- Two servos in a robot's waist stand back to back with crossing axes. This part joins them. Datum: the crossing point.
- Pitch servo, in front: rear side 20.1 mm behind the datum; flange faces 20 mm left and right. Each flange has M2.5 threads 17.3 behind, at 4 below and 18 above.
- Roll servo, behind: front flange face 27.9 mm behind, with M2.5 threads 17.3 left and right at the same heights. Between them a panel, 28 wide, stands 3 mm forward.
- It also carries a glued-on polyurethane ring, bore 7.6, outside 14, length 8, on the left: centre 24 mm behind and 7 above, spanning 23 to 31 mm from the middle. A fixed catch, 26 to 29 mm out, hits it with 340 N.
- Torque between the servos: 8.4 N m.
- Make 2 a year.

Sheet can't give two seats at right angles and a stout pin in this space, so I mill one block of 6061 in three set-ups and anodise it black.

Two ears, 2.95 mm thick and 40.1 apart, straddle the pitch servo's flanges. The gap is measured after anodising. At 40, the servo's own width, the stiff ears would leave it no play and it might not go in. The floor starts 0.1 mm behind its case. On the other side two rails, 3.2 high, seat the roll servo and leave 0.2 mm over its raised panel. The floor between the rails is 4.5 thick.

The roll servo's screws go in from the pitch side. Their heads would foul the other case, so they are sunk 2.7 mm, with 5 mm of metal left under them.

The ring's pin is part of the block: 7.5 in diameter and 8 long. The catch loads it about 4.5 mm from its root, which gives 340 x 4.5 / 41 = 37 MPa. A lead-in at its end helps the ring on.

CAD program (CadQuery, mm):

```python
"""Waist coupler. The brief's datum lies at z = -20.2; x points left, y down and z back."""

import cadquery as cq

T = 3  # from the servo's flange to the ear's outer face
CLEAR25 = 2.7
HEAD25, HEAD25_DEPTH = 4.8, 2.7  # counterbore for M2.5
LEAD_IN = 0.4
BIG = {"half": 23, "tail": 52.1}  # MX-106R
RAISED_W = 28
RAISED_H = 3
SIDE_X, SIDE_Y = 17.3, (4, -18, -40)  # M2.5 flange holes
WINDOW_GAP = 0.3
BIG_FLANGE = BIG["half"] - RAISED_H
SPRING_T = 8
CLIP_IN, CLIP_WEB, CLIP_EAR, CLIP_Y = 20.2, 4.5, 6, (-22, 10)
EAR_PLAY = 0.05  # between each ear and its flange, after anodising
RAIL_H = 3.2
PITCH_POST, PITCH_POST_D = (-sum(SIDE_Y[:2]) / 2, (CLIP_WEB + RAIL_H) / 2), 7.5  # above the pitch axis and behind the floor's front face; diameter


def both_sides(points):
    return [(side * x, y) for x, y in points for side in (-1, 1)]


def side_holes(rows=SIDE_Y):
    return both_sides([(SIDE_X, y) for y in rows])


def waist_clasp(web):
    """Two ears that take the pitch servo by its flanges, under a web."""
    window = RAISED_W / 2 + WINDOW_GAP
    body = (
        cq.Workplane("XZ", origin=(0, CLIP_Y[1], 0))
        .polyline([
            (0, 0),
            (BIG_FLANGE + EAR_PLAY, 0),
            (BIG_FLANGE + EAR_PLAY, -CLIP_EAR),
            (BIG_FLANGE + T, -CLIP_EAR),
            (BIG_FLANGE + T, web),
            (window, web),
            (window, CLIP_WEB),
            (0, CLIP_WEB),
        ])
        .mirrorY()
        .extrude(CLIP_Y[1] - CLIP_Y[0])
    )
    ear_holes = (
        cq.Workplane("YZ")
        .pushPoints([(y, SIDE_X - CLIP_IN) for y in SIDE_Y[:2]])
        .circle(CLEAR25 / 2)
        .extrude(BIG_FLANGE + T + 1, both=True)
    )
    return body.cut(ear_holes)


screws = cq.Workplane("XY").pushPoints(side_holes(SIDE_Y[:2]))
post = (
    cq.Workplane("YZ", origin=(BIG_FLANGE + T, -PITCH_POST[0], PITCH_POST[1]))
    .circle(PITCH_POST_D / 2)
    .extrude(SPRING_T)
    .faces(">X")
    .chamfer(LEAD_IN)
)

coupler = (
    waist_clasp(CLIP_WEB + RAIL_H)
    .cut(screws.circle(CLEAR25 / 2).extrude(CLIP_WEB + RAIL_H + 1))
    .cut(screws.circle(HEAD25 / 2).extrude(HEAD25_DEPTH))
    .union(post)
)

result = coupler
```
